On a drill press, the table climbs a loose rack that stands against the column. This ring keeps the rack's upper end against the column and stops the table at the top of its travel.

The column is 59.95 mm in diameter. The ring's underside belongs 353 mm above the base's machined pad, where the flat top of the table bracket, 76 mm across, meets it. The rack's end reaches 2 mm higher than that underside. Its outer corners lie at 33.1 mm from the column's axis level with the underside, and at 31.8 mm at the tip. The rack must pass freely all round the column when the table swings.

The ring goes on over the column's top after bracket and rack, and has to come off again for service. Table weight and drilling thrust do not reach it; it only meets the bracket when someone cranks too far. It sits among chips and oil. Make 10,000 a year.

The job is a plain ring with a groove for the rack, so I sand-cast it in grey iron. The lathe faces and bores it, and one hole is tapped in a jig.

The bore is 60 mm, which slides over the column with 0.05 mm of play. One M6 set screw fixes the ring at any height and lets it off again. That is enough because no working load reaches it. The ring is 75 mm across, so the screw has a wall of a little over 7 mm for its thread. At 16 mm high, the ring has room for the screw at mid-height, above the rack's recess.

The recess in the underside is 2.5 mm deep, which leaves 0.5 mm over the rack's tip. It narrows from 33.5 to 32 mm radius, following the sloped end, and runs full circle so that the rack can go round. Outside it a flat rim 4 mm wide remains as the bracket's stop. The casting's top is opened to 61.2 mm, so that the boring tool runs out freely.

The part in FreeCAD (millimetres):

```python
"""Rack collar. Origin: the column's axis, level with the ring's underside; z points up."""

import math

import FreeCAD as App
import Part
from FreeCAD import Vector

Y, Z = Vector(0, 1, 0), Vector(0, 0, 1)
COLUMN_D = 60
RACK_SEAT, RACK_SEAT_R = 2.5, (32, 33.5)  # depth and radii of the recess that traps the rack's upper end
COLLAR_D = 75
COLLAR_H = 16
COLLAR_R = 1.5
COLLAR_MOUTH = 61.2
COLLAR_LEAD = 2
COLLAR_LEAD_SLOPE = 10


def boss(start, way, d, length, taper):
    end_r = d / 2 - length * math.tan(math.radians(taper))
    return Part.makeCone(d / 2, end_r, length, start, way)


def collar_casting():
    collar = boss(Vector(0, 0, 0), Z, COLLAR_D, COLLAR_H, 1)
    rim = [e for e in collar.Edges if abs(e.CenterOfMass.z - COLLAR_H) < 0.01]
    collar = collar.makeFillet(COLLAR_R, rim)
    mouth = boss(Vector(0, 0, COLLAR_H), -Z, COLLAR_MOUTH, COLLAR_LEAD, COLLAR_LEAD_SLOPE)
    return collar.cut(mouth)  # run-out for the boring tool


collar = collar_casting()
collar = collar.cut(Part.makeCylinder(COLUMN_D / 2, COLLAR_H))
collar = collar.cut(Part.makeCone(RACK_SEAT_R[1], RACK_SEAT_R[0], RACK_SEAT))
collar = collar.cut(Part.makeCylinder(3, COLLAR_D, Vector(0, 0, COLLAR_H / 2), Y))  # set screw

result = collar
Part.show(result)
```
